A folding quadcopter needs a deck that closes its body from above and carries the electronics. Measured from the craft's centre, with x and y along the arms, M3 screws enter pivot posts at (±25, 0) and (0, ±25), fold stops at (22.5, -22.5) and (-22.5, 22.5), and a standoff at (36, 22.5), while M2.5 screws at (69, 9) and (69, 17) hold an arm clip and the canopy; the standoff and clip points repeat with x and y swapped, and all of these after a half turn. Boards on a 20 x 20 mm M3 pattern sit centrally, square to the flight line y = -x, twelve motor leads with 5 mm plugs come up from below, and the loads are 57 N upward at each clip, 145 N upward at each pivot, from a disc spring round the post whose rim, 12.5 mm across, bears on the deck's underside, and 100 N downward through the canopy; 150 are needed a year.

Bare boards and plugs sit just above this deck, so an insulating sheet suits it: phenolic laminate, 2 mm thick, drilled and routed in one set-up.

Squaring the 20 mm pattern to the flight line puts its holes on the arm axes, 14.1 mm from the centre and 10.9 mm inside the pivot screws.

The leads rise through two slots, 23 x 8 mm, centred 22 mm from the middle on the flight line. Each serves the two arms beside it, and 8 mm passes a 5 mm plug. The slots' 2.5 mm corners suit a router bit and leave about 5 mm of sheet to the pivot holes. The disc springs' seats limit their length: slots of 27 mm would come within 4.75 mm of the pivots' centres, while the springs bear at 6.25 mm, so 1.5 mm of each rim would hang over the opening where the leads rise. At 23 mm the slots keep 6.6 mm from those centres, and each rim bears on whole sheet.

Four lobes run out to 75 mm, so that the sheet covers each clip's screws with 6 mm beyond their centres. M3 holes are 3.2 mm and M2.5 holes 2.7 mm.

The model, in CadQuery:

```python
"""Top plate."""

import math
import cadquery as cq

ARMS = {"right": (0, 1), "far": (90, -1), "left": (180, 1), "near": (270, -1)}  # heading, and the hand of t
PIVOT_R = 25  # each arm folds about an upright post here
M25_CLEAR = 2.7
M3_CLEAR = 3.2
SHEET_T = 2
PLATE_OUTLINE = [(45.5, -8, 15), (75, -8, 3), (75, 21, 3), (42, 21, 15)]  # one lobe: r, t, corner radius
CABLE_SLOT_L, CABLE_SLOT_W, CABLE_SLOT_AT, CABLE_SLOT_CORNER = 23, 8, 22, 2.5  # the length keeps clear of the disc springs' rims, 12.5 across
STACK_PITCH = 20  # 20 x 20 M3 pattern for flight controller and speed controller, square to the line of flight
SIDE_STANDOFF = (36, 22.5)  # r, t
STOP_AT = 22.5
CLIP_R = 69
CLIP_SCREWS_T = (9, 17)


def spot(arm, r, t):
    """x and y of a place on one arm."""
    heading, hand = ARMS[arm]
    c, s = math.cos(math.radians(heading)), math.sin(math.radians(heading))
    return round(r * c - hand * t * s, 6), round(r * s + hand * t * c, 6)


def spots(r, *ts):
    return [spot(arm, r, t) for arm in ARMS for t in ts]


PIVOTS = spots(PIVOT_R, 0)
STANDOFFS = spots(*SIDE_STANDOFF)
STOPS = [(STOP_AT, -STOP_AT), (-STOP_AT, STOP_AT)]
CLIP_SCREWS = spots(CLIP_R, *CLIP_SCREWS_T)
STACK_SCREWS = spots(STACK_PITCH / math.sqrt(2), 0)


def rounded_plate(corners):
    """A plate through corners (x, y, radius), given anticlockwise."""
    plate = cq.Workplane("XY").polyline([corner[:2] for corner in corners]).close().extrude(SHEET_T)
    for x, y, radius in corners:
        if radius:
            plate = plate.edges(cq.selectors.NearestToPointSelector((x, y, SHEET_T / 2))).fillet(radius)
    return plate


def on_arm(arm, lobe):
    """The corners of an outline in r and t, laid on one arm."""
    return [(*spot(arm, r, t), radius) for r, t, radius in lobe[::ARMS[arm][1]]]


def four_lobes(lobe):
    """The outline of one lobe, repeated on every arm."""
    return rounded_plate([corner for arm in ARMS for corner in on_arm(arm, lobe)])


def centre_plate(m3_holes, m25_holes, slot, slot_at, slot_turn):
    plate = (
        four_lobes(PLATE_OUTLINE)
        .faces(">Z")
        .workplane(origin=(0, 0, 0))
        .pushPoints(m3_holes)
        .hole(M3_CLEAR)
        .pushPoints(m25_holes)
        .hole(M25_CLEAR)
    )
    for turn in (slot_turn, slot_turn + 180):
        plate = plate.cut(slot.translate((slot_at, 0, 0)).rotate((0, 0, 0), (0, 0, 1), turn))
    return plate


slot = (
    cq.Workplane("XY")
    .rect(CABLE_SLOT_W, CABLE_SLOT_L)
    .extrude(SHEET_T)
    .edges("|Z")
    .fillet(CABLE_SLOT_CORNER)
)
result = centre_plate(PIVOTS + STOPS + STANDOFFS + STACK_SCREWS, CLIP_SCREWS, slot, CABLE_SLOT_AT, -45)
```
